Four of these posts guide the rising carriage of a 500 kg lift, 800 a year. Each stands on a steel floor plate, in a round seat 50.1 mm across and 1.5 mm deep, held from below by four M5 screws on a 41 mm circle. Heights count from the plate's top: the carriage's underside rests at 192.1 mm, rises 50 mm, and must meet a hard stop 2 mm beyond either end. A 25 mm rod hangs 183 mm below the carriage and ends in a head 31 mm across and 6 mm high; it slides in two pressed bronze bushes, 25 mm long, 32 and 35 mm outside. Torque on the carriage pushes each rod sideways with up to 520 N, a hard stop with a tall load bends each post's foot with 180 N m, and a lift driven into its stops loads each post with 4 kN upward or 5.4 kN downward.

The post has to hold two bushes in line and stop the lift at both ends. It is round, so I turn it from 50 mm aluminium bar, 191.6 mm long. The bar's skin stays as the outside, so it must be drawn bar, no thicker than 50 mm: extruded bar can be some tenths over, and then doesn't enter the 50.1 mm seat.

The bushes lie as far apart as the rod allows, 125 mm over their outer ends, and the rod stays in both over the whole stroke. The upper seat is 35 mm and the lower 32 mm, so the smaller bush passes through the larger seat and both are bored from one end. The bore between them is relieved to 33 mm.

The post's top is the lower stop, 2 mm under the resting carriage. Below the lower bush a land 4 mm thick narrows the bore to 28 mm, and the rod's head meets it 52 mm up. At 4 kN it shears at 4,000 / (π × 32 × 4) = 10 MPa.

The rod goes in from below before the post is mounted. The foot's wall is 9 mm thick, with the M5 threads in its middle; the hard stop bends it at 180,000 / 9,500 = 19 MPa.

The model, in build123d:

```python
"""Guide post. z = 0 is its foot, 1.5 mm below the floor plate's top."""

import math
from functools import cache
from build123d import *

T_PLATE = 7.94
T_TABLE = 12.7
PITCH = {3: 0.5, 4: 0.7, 5: 0.8, 6: 1, 8: 1.25, 10: 1.5}
LEAD_IN = 0.5
DECK = 305
GROUND = 35
FLOOR = GROUND + T_PLATE
TABLE_Z = DECK - T_TABLE
SLEW_H = 28
RING_WEB = 13
SLEW_Z = TABLE_Z - RING_WEB - SLEW_H
OVERTRAVEL = 2  # from either end of the stroke to its hard stop
SCREW_HUB_T = 4
CARRIAGE_TOP, CARRIAGE_T = SLEW_Z - SCREW_HUB_T, 12.3  # ground on both faces
CARRIAGE_Z = CARRIAGE_TOP - CARRIAGE_T
RECESS = 1.5  # pilots in the base plate
POST_D = 50
POST_PCD = 41
GUIDE_BUSH_L = 25
LOWER_BUSH = 32
UPPER_BUSH = 35
GUIDE_SPAN = 125
GUIDE_LAND = 4
GUIDE_LAND_BORE = 28
GUIDE_POST_TOP = CARRIAGE_Z - OVERTRAVEL
GUIDE_POST_L = GUIDE_POST_TOP - FLOOR + RECESS


def circle_of(pcd, count, start=0, at=(0, 0)):
    turns = [math.radians(start + 360 * k / count) for k in range(count)]
    return [(at[0] + pcd / 2 * math.cos(a), at[1] + pcd / 2 * math.sin(a)) for a in turns]


def chamfered(section):
    """The corners of a half section; (r, z, c) is a corner with a chamfer c."""
    out = []
    for k, (r, z, *c) in enumerate(section):
        for other in (section[k - 1], section[(k + 1) % len(section)]) if c else ():
            far = math.dist((r, z), other[:2])
            out.append((r + (other[0] - r) * c[0] / far, z + (other[1] - z) * c[0] / far))
        if not c:
            out.append((r, z))
    return out


def half(section):
    """A half section in the XZ plane, to revolve about Z."""
    with BuildSketch(Plane.XZ) as sketch:
        with BuildLine():
            Polyline(chamfered(section), close=True)
        make_face()
    return sketch.sketch


TAP_DEPTH = {5: 12, 6: 15, 10: 20}  # blind threads; the drill goes three pitches further


@cache
def blind(d, depth, core, deeper):
    """A tapped or reamed hole that goes down from z = 0, with what the drill leaves under it."""
    with BuildPart() as hole:
        revolve(half([(0, 0), (d / 2, 0), (d / 2, -depth), (core / 2, -depth), (core / 2, -depth - deeper), (0, -depth - deeper - 0.3 * core)]), Axis.Z)
    return hole.part


def tapped(size, depth=None):
    return blind(size, depth or TAP_DEPTH[size], size - PITCH[size], 3 * PITCH[size])


def from_below(points, z=0):
    return [Pos(x, y, z) * Rot(180, 0, 0) for x, y in points]


UPPER_BUSH_Z, LOWER_BUSH_Z = GUIDE_POST_L - GUIDE_BUSH_L, GUIDE_POST_L - GUIDE_SPAN  # the lower bush passes the upper one's seat, so that both are bored from one end
GUIDE_POST_SECTION = [(LOWER_BUSH / 2, 0, LEAD_IN), (POST_D / 2, 0, LEAD_IN), (POST_D / 2, GUIDE_POST_L, LEAD_IN), (UPPER_BUSH / 2, GUIDE_POST_L, LEAD_IN), (UPPER_BUSH / 2, UPPER_BUSH_Z),
                      (LOWER_BUSH / 2 + LEAD_IN, UPPER_BUSH_Z), (LOWER_BUSH / 2 + LEAD_IN, LOWER_BUSH_Z + GUIDE_BUSH_L + 1), (LOWER_BUSH / 2, LOWER_BUSH_Z + GUIDE_BUSH_L), (LOWER_BUSH / 2, LOWER_BUSH_Z),
                      (GUIDE_LAND_BORE / 2, LOWER_BUSH_Z), (GUIDE_LAND_BORE / 2, LOWER_BUSH_Z - GUIDE_LAND), (LOWER_BUSH / 2, LOWER_BUSH_Z - GUIDE_LAND)]  # the land is the upper stop

with BuildPart() as post:
    revolve(half(GUIDE_POST_SECTION), Axis.Z)
    with Locations(from_below(circle_of(POST_PCD, 4, 45))):
        add(tapped(5), mode=Mode.SUBTRACT)

result = post.part
```
